- Main body of a small classroom robot car: it carries everything and, with the head straight, meets walls first, at 0.7 m/s with 650 g behind it. Its front should look friendly.
- Datum: middle of the front edge, on the deck's top; y rearward, z up. All in mm.
- M3 studs through the deck: controller (±32, 60.5) and (±32, 100.5); servo plate (±12.8, 11) and (±12.8, 32.5); battery box (±22, 127.5).
- Servo foot, 12.2 × 22.8, dips 0.9 into the deck at y 14.9 to 37.7; its lead drops just ahead.
- Leads rise near (17, 50), (−31.5, 80.5) and (30.5, 77.5). The battery lead enters the right side at y 138, z −23.5, in a grommet for a 12 hole.
- Gearmotors inside both sides, on faces at x ±46: 5.4 shaft at y 100, z −19; 4 peg at y 89; M3 bolts at y 79.5, z −19 ± 8.75.
- Bottom plate: top face at z −35, M3 screws at (±24, 9) and (±24, 141). Between them, caster screws stand at (±8.5, 12), and a raised pocket 30 × 24 is centred at y 130.
- Tyres start at x ±51.5, and the wheels' bosses, 9 across, at x ±48.3. Each wheel loads its side with 2.7 N at x ±59.
- 3,000 a year.

The body must hold motors, deck parts and a removable floor in line, and take bumps. One folded sheet does this without a mould, which suits 3,000 a year: 1.5 mm aluminium 5052-H32, laser-cut, bent six times and anodised.

The deck and side walls form a channel 95 wide and 35 high. Each wheel puts only 2.7 × 13 = 35 N mm into its wall. The end walls fold down separately, 87 wide, which leaves open seams at the corners; relief slots 1.5 wide end the bends cleanly.

Under each end a 19 mm lip takes two M3 rivet nuts in 5 mm holes. Their heads are 0.8 thick and carry the bottom plate, so the end walls are 34.2 high. A notch 32 × 12 in each lip clears the caster screws and the raised pocket.

The motor walls have 8 mm shaft holes, 4.5 mm peg holes and 3.4 mm bolt holes. Deck slots are long enough to pass the leads with their plugs. A smile is cut through the front wall.

CAD program (build123d, mm):

```python
"""Chassis. Origin: the middle of the front edge, at the deck's top."""

from build123d import *

M3_WIDE_HOLE = 3.4
SHEET = 1.5
BEND_R = 1.5
BODY_W = 95
BODY_H = 35
BODY_L = 150
CLEARANCE = 15
FLOOR_Z = CLEARANCE + SHEET
DECK_Z = FLOOR_Z + BODY_H
END_W = 87  # the end walls leave an open seam to each side wall
RELIEF_W, RELIEF_DEPTH = 1.5, 4.6
CORNER_R = 1.5
LIP_W = 19
LIP_NOTCH_W, LIP_NOTCH_DEPTH = 32, 12  # room for the front caster's screws and the rear caster's pocket
LIP_SCREW_X, LIP_SCREW_IN = 24, 9
RIVET_NUT_HOLE = 5
RIVET_NUT_HEAD_T = 0.8
END_H = BODY_H - RIVET_NUT_HEAD_T  # the bottom plate bears on the rivet nuts' heads
SPARE_HOLES = [(-29.5, 20), (29.5, 20)]  # for accessories
IDLER_Y, IDLER_HOLE = 20, 4.2
SUPPLY_HOLE_Y, SUPPLY_HOLE_Z, SUPPLY_HOLE = BODY_L - 12, 28, 12  # passes the battery's plug
BOARD_Y = 80.5  # leaves room for a finger between the servo plate and the front plugs
SERVO_SLOT = (17, 50, 11, 6)  # x, y, width, length
POWER_SLOT = (-31.5, BOARD_Y, 7, 27)
RIBBON_SLOT = (30.5, BOARD_Y - 3, 7, 18)
SMILE_NOSE_D, SMILE_NOSE_Z = 8, 33.3
SMILE_EYE_D, SMILE_EYE_X, SMILE_EYE_Z = 5, 9, 37.2
BROW_HALF, BROW_Z, BROW_RISE = 3.7, 42, 1.1
GRIN_HALF, GRIN_END_Z, GRIN_LOW_Z = 12.5, 33.6, 24.4
SMILE_STROKE = 1.9
WHEEL_D = 65
AXLE_Y = 100
AXLE_Z = WHEEL_D / 2
TT_BOLT_AT = 20.5
TT_BOLT_PITCH = 17.5
TT_PEG_AT = 11
TT_PEG_D = 4
SHAFT_HOLE = 8
BOARD_W, BOARD_CORNER = 71, 3.5
BOARD_L = 47
STACK_HOLES = [(sx * (BOARD_W / 2 - BOARD_CORNER), sy * (BOARD_L / 2 - BOARD_CORNER)) for sy in (-1, 1) for sx in (-1, 1)]
STACK_POSTS = [(x, BOARD_Y + y) for x, y in STACK_HOLES]
BOX_W = 43
BOX_Y = BODY_L - BOX_W / 2 - 1
BOX_SCREWS = [(-22, 0), (22, 0)]
PAN_Y = 21  # the servo's axis: with the head straight, it stays behind the front wall, which is the bumper
SERVO_L, SERVO_W, SERVO_AXIS = 22.8, 12.2, 6.1
SERVO_PLAY = 0.3
SERVO_MID = SERVO_L / 2 - SERVO_AXIS
PLATE_HOLES = [(x, y) for y in (-10, 11.5) for x in (-12.8, 12.8)]
PLATE_POSTS = [(x, PAN_Y + y) for x, y in PLATE_HOLES]
LEAD_ROOM = 5.2  # the deck's window reaches so far ahead of the servo


def deck_cutouts():
    """Seen from above."""
    with BuildSketch() as cut:
        with Locations(*STACK_POSTS, *PLATE_POSTS, *SPARE_HOLES, *[(x, BOX_Y + y) for x, y in BOX_SCREWS]):
            Circle(M3_WIDE_HOLE / 2)
        with Locations((0, PAN_Y + SERVO_MID - LEAD_ROOM / 2 + SERVO_PLAY)):
            RectangleRounded(SERVO_W + 4 * SERVO_PLAY, SERVO_L + LEAD_ROOM + 2 * SERVO_PLAY, 0.8)  # the servo's foot and lead
        for x, y, width, length in (SERVO_SLOT, POWER_SLOT, RIBBON_SLOT):
            with Locations((x, y)):
                RectangleRounded(width, length, 2)
    return cut.sketch


def smile_cutouts():
    """Across the front wall, and up from the ground, which is DECK_Z below the deck's top."""
    with BuildSketch() as cut:
        with Locations((0, SMILE_NOSE_Z)):
            Circle(SMILE_NOSE_D / 2)
        for x in (-SMILE_EYE_X, SMILE_EYE_X):
            with Locations((x, SMILE_EYE_Z)):
                Circle(SMILE_EYE_D / 2)
            SlotArc(Edge.make_three_point_arc((x - BROW_HALF, BROW_Z), (x, BROW_Z + BROW_RISE), (x + BROW_HALF, BROW_Z)), SMILE_STROKE)
        SlotArc(Edge.make_three_point_arc((-GRIN_HALF, GRIN_END_Z), (0, GRIN_LOW_Z), (GRIN_HALF, GRIN_END_Z)), SMILE_STROKE)
    return cut.sketch


def wall_cutouts(side):
    """Along a side wall, and up from the ground, which is DECK_Z below the deck's top."""
    with BuildSketch() as cut:
        with Locations((AXLE_Y, AXLE_Z)):
            Circle(SHAFT_HOLE / 2)
        with Locations((AXLE_Y - TT_PEG_AT, AXLE_Z)):
            Circle(TT_PEG_D / 2 + 0.25)
        with Locations((AXLE_Y - TT_BOLT_AT, AXLE_Z)), GridLocations(0, TT_BOLT_PITCH, 1, 2):
            Circle(M3_WIDE_HOLE / 2)
        with Locations((IDLER_Y, AXLE_Z)):
            Circle(IDLER_HOLE / 2)
        if side < 0:
            with Locations((SUPPLY_HOLE_Y, SUPPLY_HOLE_Z)):
                Circle(SUPPLY_HOLE / 2)
    return cut.sketch


def lip_cutouts():
    """Across a lip, and inward from its end wall's outer face."""
    with BuildSketch() as cut:
        with Locations((-LIP_SCREW_X, LIP_SCREW_IN), (LIP_SCREW_X, LIP_SCREW_IN)):
            Circle(RIVET_NUT_HOLE / 2)
        with Locations((0, LIP_W)):
            RectangleRounded(LIP_NOTCH_W, 2 * LIP_NOTCH_DEPTH, 2)
    return cut.sketch


def bend_reliefs():
    """Seen from above: one on each side of each end wall."""
    with BuildSketch() as cut:
        with Locations((0, BODY_L / 2)), GridLocations(END_W + RELIEF_W, BODY_L, 2, 2):
            SlotOverall(2 * RELIEF_DEPTH, RELIEF_W, rotation=90)
    return cut.sketch


outer_r = BEND_R + SHEET
with BuildPart() as chassis:
    with BuildSketch(Plane.XZ):  # deck and side walls
        RectangleRounded(BODY_W, 3 * BODY_H, outer_r, align=(Align.CENTER, Align.MAX))
        offset(amount=-SHEET, mode=Mode.SUBTRACT)
        Rectangle(BODY_W, BODY_H, align=(Align.CENTER, Align.MAX), mode=Mode.INTERSECT)
    extrude(amount=-BODY_L)
    fillet(chassis.edges().filter_by(Axis.X).group_by(Axis.Z)[0], CORNER_R)
    with Locations((0, 0, 0), (0, BODY_L, 0)):
        Box(END_W, 2 * outer_r, 2 * outer_r, mode=Mode.SUBTRACT)
    extrude(bend_reliefs(), amount=-outer_r, mode=Mode.SUBTRACT)
    with BuildSketch(Plane.YZ):  # end walls and lips
        RectangleRounded(BODY_L, END_H, outer_r, align=(Align.MIN, Align.MAX))
        offset(amount=-SHEET, mode=Mode.SUBTRACT)
        with Locations((BODY_L / 2, -END_H)):
            Rectangle(BODY_L - 2 * LIP_W, END_H, mode=Mode.SUBTRACT)
    extrude(amount=END_W / 2, both=True)
    extrude(deck_cutouts(), amount=-SHEET, mode=Mode.SUBTRACT)
    extrude(Plane((0, 0, -DECK_Z), (1, 0, 0), (0, -1, 0)) * smile_cutouts(), amount=SHEET, both=True, mode=Mode.SUBTRACT)
    for side in (-1, 1):
        extrude(Plane((side * BODY_W / 2, 0, -DECK_Z), (0, 1, 0), (1, 0, 0)) * wall_cutouts(side), amount=SHEET, both=True, mode=Mode.SUBTRACT)
    for y, turn in ((0, 0), (BODY_L, 180)):
        extrude(Location((0, y, -END_H), turn) * lip_cutouts(), amount=SHEET, mode=Mode.SUBTRACT)

result = chassis.part
```
